A drone's battery tray hangs between four sloping legs. This bracket holds one corner, and the same part serves the corner diagonally opposite.

- Datum: where the leg's axis crosses the level of the tray's underside; z up, the craft's centre towards -x and -y.
- Leg: smooth 20 mm tube, not to be drilled. Going up, its axis moves 0.236 mm towards -x and 0.344 mm towards -y per millimetre.
- Tray: lies level on the bracket; an M3 screw comes down through it at (-23.4, -3.0).
- Load: 28.5 N downward at that screw, in a 3 g landing with battery and payload.
- The tray comes off now and then, so the thread must last.
- The bracket must slide along the leg for setting. Outdoors. 600 a year.

The leg may not be drilled, so the bracket grips it: a split ring with two lugs, closed by an M3 pinch screw 18.5 mm from the leg's axis. It is moulded in PA6-GF30, which flexes enough for the slit to close.

All moulded faces are drafted along the leg, so the mould opens that way without slides, although the tray's seat is level and the leg is not. The bore is cored undersize and drilled to 20.1 mm, because a drafted bore would grip at one end only. The holes for the pinch screw and the insert do not run along the leg, so they are drilled too.

A tab, 6 mm thick and 14 mm wide, reaches to the tray's screw. It is hollowed 2 mm deep from below, which leaves a 4 mm top, closer to the ring's wall. The screw is at most 13 mm outside the ring: 28.5 x 13 / 37 mm³ = 10 MPa in that top alone. A 4 mm hole takes a melted-in brass insert, since a thread cut in nylon would wear.

CAD program (CadQuery, mm):

```python
"""Left tray clamp. The origin is on the leg's axis, 6 mm below the level of the tray's underside; z runs up along the leg, and x outward, 13.3 degrees above level."""

import math
import cadquery as cq

M3_CLEAR = 3.2
LUGS_W = 9
SLIT = 1.6
LEG_LEAN = 13.3
LEG_SPREAD = 18.5
LEG_BEND_R = 40
SKID_X, SKID_Z, SKID_HALF = 193, 15, 141
LEG_BORE = 20.1
LEG_RING_D = 25
CLAMP_Z, CLAMP_H, CLAMP_LUG, CLAMP_LUG_R, TAB_T, TAB_R = 316, 27.5, (18.5, 22), 5.5, 6, 7
TRAY_SCREW = (97, 88)
INSERT_HOLE = 4  # for an M3 heat-set insert


def sin(angle):
    return math.sin(math.radians(angle))


def cos(angle):
    return math.cos(math.radians(angle))


def tan(angle):
    return math.tan(math.radians(angle))


def spun(profile):
    """A solid of revolution about z through corners (radius, z)."""
    return cq.Workplane("XZ").polyline(profile).close().revolve(360, (0, 0, 0), (0, 1, 0))


LEG_CORNER = SKID_HALF + LEG_BEND_R * tan(45 + LEG_SPREAD / 2)


def leg_point(z):
    rise = (z - SKID_Z) / cos(LEG_LEAN)
    return cq.Vector(SKID_X - rise * sin(LEG_LEAN), LEG_CORNER - rise * tan(LEG_SPREAD), z)


def clamp_level():
    """The level plane under a tray clamp, seen from the clamp, and the tray's screw on it."""
    foot = leg_point(CLAMP_Z)
    leg = cq.Plane((0, 0, 0), (cos(LEG_LEAN), 0, sin(LEG_LEAN)), leg_point(100) - leg_point(0))
    level = cq.Plane(
        (0, 0, 0),
        leg.toLocalCoords(cq.Vector(1, 0, 0)),
        leg.toLocalCoords(cq.Vector(0, 0, 1)),
    )
    return level, (TRAY_SCREW[0] - foot.x, TRAY_SCREW[1] - foot.y)


def clamp_tab(inset, height, lift=0):
    """The tab, drafted along the leg; inset, the hollow under it."""
    level, screw = clamp_level()
    lean = leg_point(1) - leg_point(0)  # for each mm of height
    tip = cq.Vector(screw[0] - lean.x * TAB_T, screw[1] - lean.y * TAB_T, 0)
    root = tip.normalized() * (LEG_RING_D / 2 + 5 if inset else 4)
    middle, length = (tip + root) * 0.5, (tip - root).Length
    angle = math.degrees(math.atan2(tip.y, tip.x))
    width, rise = 2 * (TAB_R - inset), height + lift
    top_width = width - 2 * 0.15
    return (
        cq.Workplane(level)
        .workplane(offset=-lift)
        .center(middle.x - lean.x * lift, middle.y - lean.y * lift)
        .slot2D(length + width, width, angle)
        .workplane(offset=rise)
        .center(lean.x * rise, lean.y * rise)
        .slot2D(length + top_width, top_width, angle)
        .loft(ruled=True)
    )


def clamp_wedge(width, draft):
    """A drafted slab along the clamp's slit."""
    bottom = width / 2 + (CLAMP_LUG[1] + 12) * tan(draft)
    top = width / 2 - 8 * tan(draft)
    z = CLAMP_LUG[1] + 8
    return (
        cq.Workplane("YZ")
        .polyline([(bottom, -12), (top, z), (-top, z), (-bottom, -12)])
        .close()
        .extrude(40)
    )


def clamp_bore():
    """As cored, with draft and stock for the drill."""
    bore = LEG_BORE / 2
    return spun([(0, -12), (bore - 0.05, -12), (bore - 0.45, CLAMP_H - 0.85), (bore + 0.4, CLAMP_H), (0, CLAMP_H)])


def clamp_moulding():
    level, _ = clamp_level()
    (x, z), radius, ring = CLAMP_LUG, CLAMP_LUG_R, LEG_RING_D / 2
    side = [(8, -12), (ring + 0.5, -12), (ring + 1, z - radius - 0.5), (x + radius, z - radius), (x + radius, CLAMP_H), (8, CLAMP_H)]
    return (
        cq.Workplane("XZ")
        .polyline(side)
        .close()
        .extrude(LUGS_W, both=True)
        .edges("|Y and >X")
        .fillet(radius - 0.2)
        .intersect(clamp_wedge(LUGS_W, 0.6))
        .union(spun([(0, -12), (ring + 0.3, -12), (ring - 0.15, CLAMP_H), (0, CLAMP_H)]))
        .union(clamp_tab(0, TAB_T, 1))
        .intersect(cq.Workplane(level).rect(120, 120).extrude(60))
        .cut(clamp_bore())
        .cut(clamp_wedge(SLIT, 0.6))
        .cut(clamp_tab(2, 2, 1))
    )


level, screw = clamp_level()
leg_hole = cq.Workplane("XY").circle(LEG_BORE / 2).extrude(CLAMP_H, both=True)
lug_hole = (
    cq.Workplane("XZ", origin=(CLAMP_LUG[0], 0, CLAMP_LUG[1]))
    .circle(M3_CLEAR / 2)
    .extrude(LUGS_W, both=True)
)
insert_hole = cq.Workplane(level).center(*screw).circle(INSERT_HOLE / 2).extrude(TAB_T)

result = clamp_moulding().cut(leg_hole).cut(lug_hole).cut(insert_hole)
```
